A short post carries the camera of an underwater robot above the sloping front of its body. It stands between two parts. Below is a foot plate that slopes 35 degrees, rising toward the rear. Above is an upright box, 126 mm wide and 86 mm front to back, with 4 mm walls, whose level lower end is 57 mm above the foot's middle. The foot has a 12 mm drain hole, 39 mm down the slope from the middle, which must open fully into the post. Camera and base weigh 1.5 kg, and the whole is knocked in handling. Twenty are needed a year.

Bought box tube does this job with two saw cuts: one square, one at 35 degrees. I choose 120 × 80 × 3 mm in S235, to match the foot and the box in welding.

The section is 3 mm smaller all round than the box above, so a fillet weld fits under its edge, and the two walls still overlap by 1 mm. Along its axis the post is 57 mm long; the slope makes the front wall 85 mm and the rear wall 29 mm.

The wall thickness matters for draining. Inside the tube the front wall meets the slope 37 / cos 35° = 45.2 mm from the middle, and the drain hole's edge lies at the same 45.2 mm. A thicker wall would cover part of the hole, and a thinner one would leave a puddle below it. For 1.5 kg of camera, strength is no question.

CAD program (FreeCAD, mm):

```python
"""Pedestal."""

import math
import FreeCAD as App
import Part
from FreeCAD import Vector

TUBE_R = 6
SHEET = 3
BODY_FRONT = 262
CREASE_Z = 860
SLOPE = 35
PEDESTAL = (120, 80)
PEDESTAL_Y = 368
PEDESTAL_Z = (995, 1085)
PEDESTAL_FOOT_T = 5
PEDESTAL_UP = (PEDESTAL_Y - BODY_FRONT) / math.cos(math.radians(SLOPE))


def polar(r, degrees):
    return r * math.cos(math.radians(degrees)), r * math.sin(math.radians(degrees))


def on_slope(x, up, out=0):
    """A place on the body's sloped front, so far up from the crease."""
    y, z = polar(1, SLOPE)
    return Vector(x, BODY_FRONT + up * y - out * z, CREASE_Z + up * z + out * y)


def make_rounded_box(width, height, radius, length):
    box = Part.makeBox(width, height, length, Vector(-width / 2, -height / 2, 0))
    upright = [e for e in box.Edges if e.BoundBox.ZLength > length / 2]
    return box.makeFillet(radius, upright)


def make_box_tube(width, height, wall, length):
    outer = make_rounded_box(width, height, TUBE_R, length)
    inner = make_rounded_box(width - 2 * wall, height - 2 * wall, TUBE_R - wall, length)
    return outer.cut(inner)


PEDESTAL_BASE = on_slope(0, PEDESTAL_UP, PEDESTAL_FOOT_T)
PEDESTAL_LENGTH = PEDESTAL_Z[0] - PEDESTAL_BASE.z

pedestal = make_box_tube(*PEDESTAL, SHEET, PEDESTAL_LENGTH + 50)
pedestal.translate(Vector(0, 0, -50))
below_slope = Part.makeBox(200, 200, 100, Vector(-100, -100, -100))
below_slope.rotate(Vector(0, 0, 0), Vector(1, 0, 0), SLOPE)
pedestal = pedestal.cut(below_slope)

result = pedestal
Part.show(result)
```
